Three inductive sensors tell a machine's control where a tool changer's arm stands. Each looks at its own signal flag on a 20 mm rod that turns with the arm. Design that flag; with three in each unit, we need 900 a year.

The sensors are M12, flush, with a 4 mm range. Their faces stand 38 mm from the rod's axis and 23 mm apart along it. The rod also slides 115 mm through a tube of 80 mm bore, taking the flags along.

After each change the arm rests half a turn from where it began, and the signal must be the same in both positions. The fitter times each signal by hand, to about a degree, with a hex key that reaches in radially. The space is dry.

The arm comes to rest in two positions half a turn apart, so the flag has two equal wings, 180° apart. Either one gives the same signal.

The wings' tips lie on a 36 mm radius. That leaves 2 mm to the sensor, half its range, and 4 mm to the tube's wall. Each wing is 14 mm wide, wider than the sensor's 12 mm face, and its straight edge is what the fitter times. Between the wings the hub is only 36 mm across, 20 mm away from the sensor, so it cannot be seen.

The sensor needs ordinary steel, so the outline is laser-cut from 10 mm S235 plate. That thickness leaves 13 mm between neighbouring flags and room for an M6 set screw in the hub, square to the wings. The bore is laser-cut to 19 mm and then bored to 20.1 mm, because a laser cut through 10 mm plate can be a tenth or two out and slightly tapered. So the flag slides and turns on the rod until the screw bites. Fillets of 5 mm join wings and hub.

The part in OpenSCAD (millimetres):

```openscad
// Target. Flag that passes a sensor.

$fn = 180;

ROD_D = 20;
TARGET_R = 36;
TARGET_W = 14;
TARGET_HUB = 36;
TARGET_T = 10;

eps = 0.01;

// A hole from z = 0 downward.
module drill(d, deep) {
    translate([0, 0, -deep])
        cylinder(d = d, h = deep + eps);
}

module target_profile() {
    difference() {
        // Fillets where the flag meets the hub
        offset(r = -5) offset(delta = 5) {
            intersection() {
                circle(r = TARGET_R);
                square([2 * TARGET_R, TARGET_W], center = true);
            }
            circle(d = TARGET_HUB);
        }
        circle(r = ROD_D / 2 + 0.05);
    }
}

module target() {
    difference() {
        linear_extrude(height = TARGET_T, center = true)
            target_profile();

        // Screw hole from the hub's rim into the bore
        translate([0, TARGET_HUB / 2, 0])
            rotate([-90, 0, 0])
                drill(6, 12);
    }
}

target();
```
